- Hinge pin of a leg's hip. The leg swings 53 degrees on it at every step.
- Datum: the middle of a fixed aluminium eye, 22 mm wide, with a 6.5 mm reamed hole, chamfered 0.2 mm at each end.
- The leg has a cheek on each side, with a bush of 10.05 mm bore from 12 to 18 mm. The bush's flange is 15 mm across.
- On the far side a loose sleeve forms the second journal: 10 mm outside, 6.5 mm bore, 7.1 mm long, plus a 1 mm flange. An M6 locknut, 6 mm high, bears on it.
- The eye must be clamped tight while the leg turns freely.
- Load: 900 N upward and up to 115 N m of sideways tilt. The leg's crank end shares the tilt, so this is an upper limit.
- No covers; grit gets in.
- 480 a year.

To clamp the eye and still leave the leg free, the pin has a shoulder. Its 10 mm journal is 7.1 mm long and ends against the eye, so the 12 mm head stays 0.1 mm clear of the bush. A 6.49 mm shank passes through the eye and into the sleeve. The M6 thread begins inside the sleeve, so the nut tightens on the sleeve alone.

At 10 N m the nut pulls with about 8 kN, or 400 MPa in the thread. A 5 mm hexagon socket in the head holds the pin meanwhile.

Grit calls for a hard surface that does not rust: 420 stainless, turned, broached, hardened and ground. No wheel can grind a sharp corner between shoulder and shank, and hard steel may crack there. So this corner has a radius of 0.15 mm, which the eye's 0.2 mm chamfer clears.

The full tilt puts 4.3 kN on a journal, 4 mm from the shoulder: 17 N m. The clamped face, from 6.9 to 10 mm across, starts to open at 8,000 x (10² + 6.9²)/(8 x 10) = 15 N m. The joint relies on the crank end's share here, so this is the first thing to test.

The part in build123d (millimetres):

```python
"""Hip pin. z = 0 is the underside of the head, 18.1 mm from the eye's middle; the thread points to -z."""

from build123d import *

BAR_T = 14
FORK_T = 26
HANGER_WEB = 22
JOURNAL_D = 10
PIN_HOLE = 6.5
PIN_PLAY = 0.012
PIN_HEAD_D, PIN_HEAD_H, PIN_THREAD, PIN_THREAD_L, PIN_KEY, KEY_DEPTH = 12, 4, 6, 8.5, 5, 3.5
HEAD_PLAY, SLEEVE_FLANGE, PIN_SHORT = 0.1, 1, 1  # the thread begins inside the sleeve, so that the nut bears on the sleeve alone
BUSH_FLANGE_T = 1
JOURNAL_L = (FORK_T - BAR_T) / 2 + BUSH_FLANGE_T + HEAD_PLAY
CORNER_R = 0.15  # between shoulder and shank, within the eye's chamfer of 0.2


def anticlockwise(points):
    area = sum(a[0] * b[1] - a[1] * b[0] for a, b in zip(points, [*points[1:], points[0]]))
    return list(points) if area > 0 else list(points)[::-1]


def turned(points):
    """The half section (radius, z) of a round piece."""
    with BuildSketch(Plane.XZ) as sketch:
        Polygon(*anticlockwise(points), align=None)
    return sketch.sketch


def pin_profile(eye):
    """Head, journal and shoulder, the shank that fits an eye of this length and the sleeve, and an M6 end."""
    head, r, shank = PIN_HEAD_D / 2, JOURNAL_D / 2, (PIN_HOLE - PIN_PLAY) / 2
    end = PIN_SHORT - 2 * JOURNAL_L - eye - SLEEVE_FLANGE
    tip, core = end - PIN_THREAD_L, PIN_THREAD / 2 - 0.65
    return [(0, PIN_HEAD_H), (head - 0.8, PIN_HEAD_H), (head, PIN_HEAD_H - 0.8), (head, 0), (r, 0), (r, -JOURNAL_L), (shank, -JOURNAL_L), (shank, end + 2.5),
            (PIN_THREAD / 2, end + 2), (PIN_THREAD / 2, tip + 0.65), (core, tip), (0, tip)]


eye = HANGER_WEB

with BuildPart() as part:
    revolve(turned(pin_profile(eye)), Axis.Z)
    fillet([e for e in part.edges().filter_by(GeomType.CIRCLE) if abs(e.arc_center.Z + JOURNAL_L) < 1e-3 and e.radius < PIN_HOLE / 2], CORNER_R)
    with BuildSketch(Plane.XY.offset(PIN_HEAD_H)):
        RegularPolygon(PIN_KEY / 2, 6, major_radius=False)
    extrude(amount=-KEY_DEPTH, mode=Mode.SUBTRACT)
    with Locations((0, 0, PIN_HEAD_H)):
        Hole(PIN_KEY / 2, PIN_HEAD_H + 3)

result = part.part
```
